A small air cylinder stops a moving tool at both ends of its stroke. One bumper at each end takes the blow. With 60,000 cylinders a year, 120,000 bumpers are made.

- Energy 0.0226 J a blow, while the air pushes with up to 113 N.
- It sits on a metal boss, 8.2 mm across and 1.3 mm high, with a groove of 7.6 mm root and 0.8 mm width right at the seat. No glue.
- The struck face lies 2 mm from the seat. Metal must not meet over the boss.
- A flat metal face at least 11.2 mm across strikes it.
- It works in a 12 mm bore. Air from a 1.2 mm hole must pass its rim and also get across its face while it is pressed.
- Greased, -10 to 60 °C.

The boss leaves 2 - 1.3 = 0.7 mm to stop in, and that sets the stiffness. Urethane of 95 Shore A with a face of about 33 mm² gives an estimated 520 N/mm at 60 °C: the blow is then 300 N and the bumper gives 0.58 mm. Rubber more than a fifth softer would let the metal meet. Life is to be tested.

The ring is 11 mm across, which leaves 0.5 mm to the bore for air and for its own bulge. Its foot, 0.7 mm thick with a 7.5 mm hole, stretches 9% over the boss and snaps into the groove. Beyond the foot the hole is 8.5 mm, so the working part stands clear of the boss.

Four vents, 1 mm wide and 0.5 mm deep, cross the struck face. Together they pass 2 mm², against 1.1 mm² in the air hole. TPU is injection moulded, gated on the rim, so that seat and struck face stay clean. The same piece serves both ends.

The model, in OpenSCAD:

```openscad
// Bumper. Its seat at z = 0, and the face that is struck toward -Z.

$fn = 96;
eps = 0.01;

BREAK = 0.2;
BUMPER_D = 11;  // the ports' air passes round it
BUMPER_T = 2;
BUMPER_ID = 7.5;  // its foot is stretched into a groove; behind the foot it stands clear of the boss
BUMPER_FOOT = 0.7;
BUMPER_ROOM = 8.5;
VENTS = 4;  // let the air across its face while it is pressed
VENT_W = 1;
VENT_DEEP = 0.5;

module ring() {
    rotate_extrude()
        polygon([
            [BUMPER_ID / 2 + BREAK, 0],
            [BUMPER_ID / 2, -BREAK],
            [BUMPER_ID / 2, -BUMPER_FOOT],
            [BUMPER_ROOM / 2, -BUMPER_FOOT],
            [BUMPER_ROOM / 2, -BUMPER_T],
            [BUMPER_D / 2, -BUMPER_T],
            [BUMPER_D / 2, 0]
        ]);
}

module bumper() {
    difference() {
        ring();
        // Vents across the face
        for (i = [0 : VENTS - 1])
            rotate([0, 0, i * 360 / VENTS])
                translate([BUMPER_ID / 2, -VENT_W / 2, -BUMPER_T - eps])
                    cube([BUMPER_D - BUMPER_ID, VENT_W, VENT_DEEP + eps]);
    }
}

bumper();
```
